Inside each battery module a conductor must run from the fuse to the plus terminal outside the front plate. Take y back from the front plate's rear face and z up from the module's underside; both ends lie in one vertical plane. The fuse blade, 24 wide, has its front face at y = 24.65 with an M8 bolt at z = 28. Outside, a cable lug or link is bolted on with M8 at z = 96, against a face at y = -26, and only the front is reachable then.

The conductor passes the plate inside an insulating sleeve whose opening is 24.6 wide, from z = 84.7 to 118.3. The bolt's torque may not twist it. It carries 180 A continuously at no more than 2.5 A/mm², and 10 kA until the fuse clears. Warm, dry air. The quantity is 32,000 a year.

I use copper strip, 24 × 4 mm: 96 mm² carries 180 A at 1.9 A/mm². The width also fills the sleeve with 0.3 mm to spare on each side, so the sleeve stops the bar from turning when the terminal bolt is tightened.

From the fuse the bar rises to z = 118, goes forward through the top of the sleeve and hangs down outside as the terminal pad, which ends at z = 85. This hook leaves free space behind the pad. There a clinch nut sits in a 10.5 mm hole, so the fitter needs only one spanner from the front. The fuse end has a plain 9 mm hole for M8.

All bends are about parallel axes with a 4 mm inside radius, so a blanking die and a few press strokes make it. Tin plating keeps both contact faces from tarnishing.

The part in build123d (millimetres):

```python
"""Plus terminal bar. From the fuse up to the plus terminal."""

import math
from build123d import *

SIDES = (-1, 1)
CLEAR = {3: 3.4, 4: 4.5, 5: 5.5, 6: 6.6, 8: 9}  # clearance holes, ISO 273 medium
CELL_T = 71.7
CELLS_IN_ROW = 8
CELL_PITCH = 78
BLOCK_Y = 393
LINER_T = 0.5
BLOCK_L = (CELLS_IN_ROW - 1) * CELL_PITCH + CELL_T
END_T = 30
END_Y = [BLOCK_Y + s * (BLOCK_L / 2 + LINER_T) for s in SIDES]
LEAD_W, LEAD_T = 24, 4
PLATE_T = 2
BLOCK_FACE = END_Y[0] - END_T
TERMINAL_X = {"plus": -186, "minus": -115.5}
TERMINAL_Z = 96
TERMINAL_OUT = 24
PAD_UP, PAD_DOWN = 22, 11  # the terminal pad's top and lower end, from its bolt
NUT_SHANK = 10.5
CARTRIDGE_Z = 28
STANDOFF_H = 25
BLADE_Y = BLOCK_FACE - STANDOFF_H  # the blades' backs; the bars lie before them
BLADE_BAR_Y = BLADE_Y - 1.5 * LEAD_T
PAD_Y = -PLATE_T - TERMINAL_OUT


def strip(middle, t, r=None):
    """Section of sheet t thick along a middle line, with the inside radius r (or t) at each bend."""
    r = r or t
    points = [Vector(*p) for p in middle]
    ways = [(b - a).normalized() for a, b in zip(points, points[1:])]
    lefts = [Vector(-w.Y, w.X) * (t / 2) for w in ways]
    with BuildSketch() as section:
        with BuildLine():
            for side in SIDES:
                at = points[0] + lefts[0] * side
                for k, corner in enumerate(points[1:-1]):
                    reach = (r + t / 2) * math.tan(math.radians(ways[k].get_angle(ways[k + 1])) / 2)
                    start = corner - ways[k] * reach + lefts[k] * side
                    Line(at, start)
                    at = corner + ways[k + 1] * reach + lefts[k + 1] * side
                    TangentArc(start, at, tangent=ways[k])
                Line(at, points[-1] + lefts[-1] * side)
            for k in (0, -1):
                Line(points[k] - lefts[k], points[k] + lefts[k])
        make_face()
    return section.sketch


def along_x(section, x0, x1):
    """Extrudes a section in (y, z) from x0 to x1."""
    extrude(Plane.YZ.offset(min(x0, x1)) * section, abs(x1 - x0), dir=(1, 0, 0))


def span(middle, size):
    return middle - size / 2, middle + size / 2


def facing(x, z, y=-PLATE_T):
    """A place on a front face: its z points to the viewer, its y up."""
    return Location((x, y, z), (90, 0, 0))


def pierce(places, d, depth):
    """Round holes that reach depth to both sides of each place."""
    with Locations(*places):
        Cylinder(d / 2, 2 * depth, mode=Mode.SUBTRACT)


def round_corners(piece, t, r):
    """Rounds the sharp corners of a sheet piece's blank."""
    edges, meet = piece.edges(), {}
    for edge in edges:
        for end in edge.vertices():
            meet.setdefault(end, []).append(edge)
    across = [edge for edge in edges.filter_by(GeomType.LINE) if abs(edge.length - t) < 1e-4]
    fillet([edge for edge in across if all(side == edge or side.geom_type == GeomType.LINE and side.length > 2.1 * r
                                           for end in edge.vertices() for side in meet[end])], r)


def to_terminal(y):
    """A bar's way from y out through the front plate, and down as the terminal."""
    out, pad = TERMINAL_Z + PAD_UP - LEAD_T / 2, PAD_Y + LEAD_T / 2
    return [(y, out), (pad, out), (pad, TERMINAL_Z - PAD_DOWN)]


x = TERMINAL_X["plus"]
with BuildPart() as bar:
    along_x(strip([(BLADE_BAR_Y, CARTRIDGE_Z - LEAD_W / 2), *to_terminal(BLADE_BAR_Y)], LEAD_T), *span(x, LEAD_W))
    round_corners(bar, LEAD_T, 3)
    pierce([facing(x, CARTRIDGE_Z, BLADE_BAR_Y)], CLEAR[8], LEAD_T)
    pierce([facing(x, TERMINAL_Z, PAD_Y)], NUT_SHANK, 2 * LEAD_T)

result = bar.part
```
